This is the lower half of a drone's battery case, which users pull out at the tail and must never open; x runs from the centre plane, y to the tail and z up, and 100,000 a year are needed. It slides on rails at x ±11, z 15.05, in a tunnel 34 mm wide, from a stop at y -31 to the tunnel's mouth at y 51, and meets its lid at z 26.4. Inside lie two pouch cells, each 30 by 66 by 9 mm and 37.5 g, from y -23, the lower one from z 16.1 and, over a 1 mm pad, the upper one from z 26.1, and a circuit board 30 mm wide stands across at y -26.5 to -25.5, with a micro-B socket, 7.5 by 2.6 mm, that opens downward on its front, a charge lamp at x 8.6, z 18, and a power socket 10 mm wide that opens forward above z 29.3.

A case that must stay shut is best welded, so I mould the tray in ABS and give its rim a 0.3 mm ridge for ultrasound to melt. Ribs standing 1.8 mm above the rim guide the lid on all four sides.

The tray is 33.2 mm wide, 0.4 mm clear of the tunnel on each side. The walls are 1.2 mm and the floor 1.0 mm, which puts the lower cell at z 16.1. A chamfer at the nose helps the pack into the tunnel.

Pairs of ribs hold the board upright, and two more ribs stop the lower cell 0.3 mm behind its end. They reach only z 23.4, so the upper cell is stopped by matching ribs in the lid. The floor has an opening for the USB socket, the front wall a 1.6 mm hole for the charge lamp. A tongue on the front wall rises to just under the power socket and closes the gap there.

The tail reaches y 58, about 7 mm out of the tunnel, with two ribs below for the fingers.

The part in CadQuery (millimetres):

```python
"""Battery tray."""

import math
import cadquery as cq

WALL, THIN = 1.2, 1.0  # walls; floor and the board's ribs
FINE, SHUT = 0.6, 3  # degrees: on walls and ribs; on the sides of the tongue and its notch
SNUG = 0.1
PCB_T = 1
PACK_X, PACK_FRONT, PACK_REAR, PACK_LOW, PACK_SEAM = 16.6, -31, 58, 15.1, 26.4
PACK_TAIL = ((PACK_X, 50.5, 4), (12.6, PACK_REAR, 2))  # its tail in plan
PACK_NOSE = 0.8  # chamfer of the nose
WELD_RIDGE, PACK_PILOT_H = 0.3, 1.8  # energy director on the tray's rim
PACK_PILOTS = (((PACK_X, -28.7), 180), ((PACK_X, 47), 180), ((12, PACK_FRONT), 90), ((7, PACK_REAR), -90))  # ribs that locate the lid: on the wall, and their way inward
CELL_L = 66
CELL_FRONT = -23
PACK_BOARD_Y = -25.5
POWER_Z = 32.3
POWER_W = 10
POWER_H = 6
USB_W = 7.5
USB_T = 2.6
CHARGE_LAMP, CHARGE_WINDOW_D = (8.6, 18), 1.6  # across and height


def both(half):
    """The whole outline from its left half."""
    return [*half, *[(-p[0], *p[1:]) for p in reversed(half) if p[0]]]


def across(profile, half):
    """Extrudes a side view (y, z) to both sides."""
    return cq.Workplane("YZ").polyline(profile).close().extrude(half, both=True)


def slope(angle):
    return math.tan(math.radians(angle))


POWER_LOW = POWER_Z - POWER_H / 2
PACK = both([(PACK_X, PACK_FRONT, 1.6), *PACK_TAIL])


def pack_outline(depth, z):
    """The pack's rounded outline at a height, moved inward by depth."""
    outline = cq.Wire.makePolygon([cq.Vector(x, y, z) for x, y, _ in PACK], close=True)
    for x, y, r in PACK:
        corner = min(outline.Vertices(), key=lambda v: math.hypot(v.X - x, v.Y - y))
        outline = outline.fillet2D(r, [corner])
    plan = cq.Workplane("XY", origin=(0, 0, z)).newObject([outline]).toPending()
    return plan.offset2D(-depth) if depth else plan


def pack_solid(depth=0.0):
    """The tray's skin as a solid, or the room so far inside it."""
    skin = PACK_LOW + depth * THIN / WALL
    solid = pack_outline(depth, PACK_SEAM).extrude(skin - PACK_SEAM, taper=FINE)
    if not depth:
        nose = PACK_FRONT
        solid = solid.cut(across([(nose - 1, skin + PACK_NOSE + 1), (nose + PACK_NOSE + 1, skin - 1), (nose - 1, skin - 1)], PACK_X))
    return solid


def pack_ribs(x, fronts, thick):
    """Upright ribs from x out to both side walls, thicker toward the floor."""
    height = 9
    grow = 2 * height * slope(FINE)
    spots = [(side * (x + PACK_X) / 2, y + thick / 2) for side in (1, -1) for y in fronts]
    return (
        cq.Workplane("XY", origin=(0, 0, PACK_SEAM - 12))
        .pushPoints(spots)
        .rect(PACK_X - x + grow, thick + grow)
        .extrude(height, taper=FINE)
    )


def pack_half():
    """A shell with the board's slots and the cells' end rib."""
    end = CELL_FRONT + CELL_L + 0.3
    slots = pack_ribs(14, (PACK_BOARD_Y - PCB_T - 0.15 - THIN, PACK_BOARD_Y + 0.15), THIN)
    ribs = slots.union(pack_ribs(9, (end,), WALL)).intersect(pack_solid(WALL / 2))
    return pack_solid().cut(pack_solid(WALL)).union(ribs)


def socket_tongue():
    """The tongue that closes the notch in the lid's front wall under the power socket."""
    top = POWER_Z + POWER_H / 2
    narrow = POWER_W / 2 + 0.15 - SNUG
    wide = narrow + (top - PACK_SEAM) * slope(SHUT)
    window = (
        cq.Workplane("XZ")
        .polyline([(-wide, PACK_SEAM), (wide, PACK_SEAM), (narrow, top), (-narrow, top)])
        .close()
        .extrude(2 - PACK_FRONT)
    )
    return (
        cq.Workplane("XY", origin=(0, PACK_FRONT + WALL / 2, PACK_SEAM))
        .rect(2 * PACK_X, WALL)
        .extrude(POWER_LOW - SNUG - PACK_SEAM, taper=FINE)
        .intersect(window)
    )


def weld_rim():
    """The ridge that the weld melts, and the ribs that locate the lid on all four sides."""
    foot, top, face = WELD_RIDGE * slope(35) + 0.02, PACK_SEAM + PACK_PILOT_H, WALL + SNUG / 2
    rib = [(WALL / 2, PACK_LOW + 0.5), (WALL / 2, PACK_SEAM), (face, PACK_SEAM), (face, top - 0.4), (face + 0.3, top), (face + 1.3, top), (face + 1.45, PACK_LOW + 0.5)]
    rim = pack_outline(WALL / 2 - foot, PACK_SEAM).extrude(WELD_RIDGE, taper=35)
    rim = rim.cut(pack_outline(WALL / 2 + 0.02, PACK_SEAM + WELD_RIDGE).extrude(-WELD_RIDGE, taper=35))

    low = WALL / 2 + (top - PACK_LOW) * slope(FINE)
    sides = (
        cq.Workplane("YZ")
        .polyline([(-low, PACK_LOW), (low, PACK_LOW), (WALL / 2, top), (-WALL / 2, top)])
        .close()
        .extrude(4)
    )
    pilot = cq.Workplane("XZ").polyline(rib).close().extrude(THIN, both=True).intersect(sides)
    for (x, y), way in PACK_PILOTS:
        for spot, turn in (((x, y, 0), way), ((-x, y, 0), 180 - way)):
            rim = rim.union(pilot.rotate((0, 0, 0), (0, 0, 1), turn).translate(spot))
    return rim


def make_battery_tray():
    y = PACK_BOARD_Y - PCB_T
    tray = pack_half().union(socket_tongue()).union(weld_rim())
    usb = (
        cq.Workplane("XY", origin=(0, y - USB_T / 2, PACK_LOW))
        .rect(USB_W + 0.6, USB_T + 0.6)
        .extrude(THIN)
        .edges("|Z")
        .fillet(0.5)
    )
    lamp = (
        cq.Workplane("XZ", origin=(0, PACK_FRONT, 0))
        .center(*CHARGE_LAMP)
        .circle(CHARGE_WINDOW_D / 2)
        .extrude(-2 * WALL)
    )
    tray = tray.cut(usb).cut(lamp)  # the charge lamp shows through it
    for end in (PACK_REAR - 3.6, PACK_REAR - 0.6):  # finger ribs
        tray = tray.union(across([(end - 1.8, PACK_LOW), (end - 1.6, PACK_LOW - 1.4), (end - 0.7, PACK_LOW - 1.4), (end, PACK_LOW)], 9))
    return tray


result = make_battery_tray()
```
